Floor of a six-legged robot's body; two a year. Datum: its centre, in mm.

- Six leg motors stand on it, axes at radius 120, at −90° and every 60°. Each has a 7 mm boss on its axis and M2 threads 10 and 26 inward, 7 to either side. A motor must slide out at its corner.
- A leg bracket 26 wide swings ±60° about each axis, its inner face at 23.5.
- M3 spacers: six at radius 80, from 0° every 60°; two at (−104, ±21).
- Tool mount below: 28 mm pilot at the centre, four M3 at 45° on a 36 mm circle.
- Circuit boards, M3: x −19.5 and 63.5 with y −38.5 and 20.5; x −35.5 and 15.5 with y 31.5 and 56.5.
- Button bracket, M3: (−40, −40), (−40, −10). Socket, 8 mm: (−40, 10).
- Each motor stalls at 2.45 N·m about its axis; this plate takes half of that.
- Leads need tying down along the sides.

Everything here is a flat pattern of holes, so I laser-cut it from 2 mm 6061-T6 and tumble off the burrs. No bends or tapped holes are needed.

The outline is a hexagon with its corners 135 mm from the centre. Its edges stay 0.9 mm inside a bracket swung to 60°. An open slot 7.3 mm wide runs in from each corner to the motor's axis, so the boss can slide out with the motor. Two M2 screws on a diagonal, 21 mm apart, hold each motor. Half the stall torque puts 58 N on each, and on a 2 mm screw in 2 mm sheet that is about 14 MPa.

The tool mount's pilot gets a 28.3 mm hole, which centres it, so its four screws can have 3.4 mm clearance holes like the other M3. Two rows of 2 mm holes along each side take 1 mm lacing cord for the leads; the common small cable tie is 2.5 mm wide and won't pass. Spacers take eight of the 36 places, so the side at −x has three of these holes and each other side five. The slot corners are rounded by 2 mm.

CAD program (CadQuery, mm):

```python
"""Bottom plate."""

import math
import cadquery as cq

SERVO_HOLES = [(x, y) for x in (-10, -26) for y in (-7, 7)]  # M2 in both faces
BOSS_D = 7
POCKET_PLAY = 0.15
M2_HOLE = 2.4
M3_HOLE = 3.4
SHEET = 2
PLATE_R = 135
PLATE_CORNER = 2
YAW_R = 120
CORNERS = [-90 + 60 * k for k in range(6)]
TIE_HOLE, SPACER_R, TIE_R, TIE_PITCH = 2, 80, 104, 21  # two rows of three places along each side; spacers take eight of the 36
SAMPLER_PILOT = 28
SAMPLER_PCD = 36
TOOL_SOCKET_AT = (-40, 10)
BOARD_INSET = 4.5
POWER_SIZE, POWER_AT = (92, 68), (22, -9)
CONTROL_SIZE, CONTROL_AT = (60, 34), (-10, 44)
STOP_AT = (-40, -25)
STOP_FEET = 15
STOP_D = 8


def sin(degrees):
    return math.sin(math.radians(degrees))


def cos(degrees):
    return math.cos(math.radians(degrees))


def turned(point, degrees):
    x, y = point
    return x * cos(degrees) - y * sin(degrees), x * sin(degrees) + y * cos(degrees)


def circle_of(diameter, count, degrees=0):
    return [turned((diameter / 2, 0), degrees + 360 * k / count) for k in range(count)]


def board_holes(size):
    return [(i * (size[0] / 2 - BOARD_INSET), j * (size[1] / 2 - BOARD_INSET)) for i in (-1, 1) for j in (-1, 1)]


STANDOFFS = [(at[0] + x, at[1] + y) for size, at in ((POWER_SIZE, POWER_AT), (CONTROL_SIZE, CONTROL_AT)) for x, y in board_holes(size)]
SPACERS = circle_of(2 * SPACER_R, 6) + [(-TIE_R, way * TIE_PITCH) for way in (1, -1)]
TIE_HOLES = [(r, k * TIE_PITCH) for r in (SPACER_R, TIE_R) for k in (-1, 0, 1)]
STOP_SCREWS = [(STOP_AT[0], STOP_AT[1] + way * STOP_FEET) for way in (-1, 1)]
BOTTOM_SERVO_SCREWS = SERVO_HOLES[::3]


def plate_outline(slot, servo_screws):
    """The hexagon with its slots, and the holes for motor screws, spacers and lacing cord."""
    return (
        cq.Workplane("XY")
        .transformed(rotate=(0, 0, 30))
        .polygon(6, 2 * PLATE_R)
        .extrude(SHEET)
        # each yaw servo slides out at its corner
        .polarArray(PLATE_R, 0, 360, 6)
        .slot2D(2 * (PLATE_R - YAW_R) + slot, slot)
        .cutBlind(SHEET)
        .edges("|Z")
        .filter(lambda e: math.hypot(e.Center().x, e.Center().y) > (PLATE_R + YAW_R) / 2)
        .fillet(PLATE_CORNER)
        .faces(">Z")
        .workplane(origin=(0, 0, 0))
        .pushPoints([turned((YAW_R + x, y), a) for a in CORNERS for x, y in servo_screws])
        .hole(M2_HOLE)
        .pushPoints(SPACERS)
        .hole(M3_HOLE)
        .pushPoints([turned(p, a + 30) for a in CORNERS for p in TIE_HOLES])
        .hole(TIE_HOLE)
    )


plate = (
    plate_outline(BOSS_D + 2 * POCKET_PLAY, BOTTOM_SERVO_SCREWS)
    .pushPoints([(0, 0)])
    .hole(SAMPLER_PILOT + 2 * POCKET_PLAY)
    .pushPoints(circle_of(SAMPLER_PCD, 4, 45) + STOP_SCREWS + STANDOFFS)
    .hole(M3_HOLE)
    .pushPoints([TOOL_SOCKET_AT])
    .hole(STOP_D + 2 * POCKET_PLAY)
)

result = plate
```
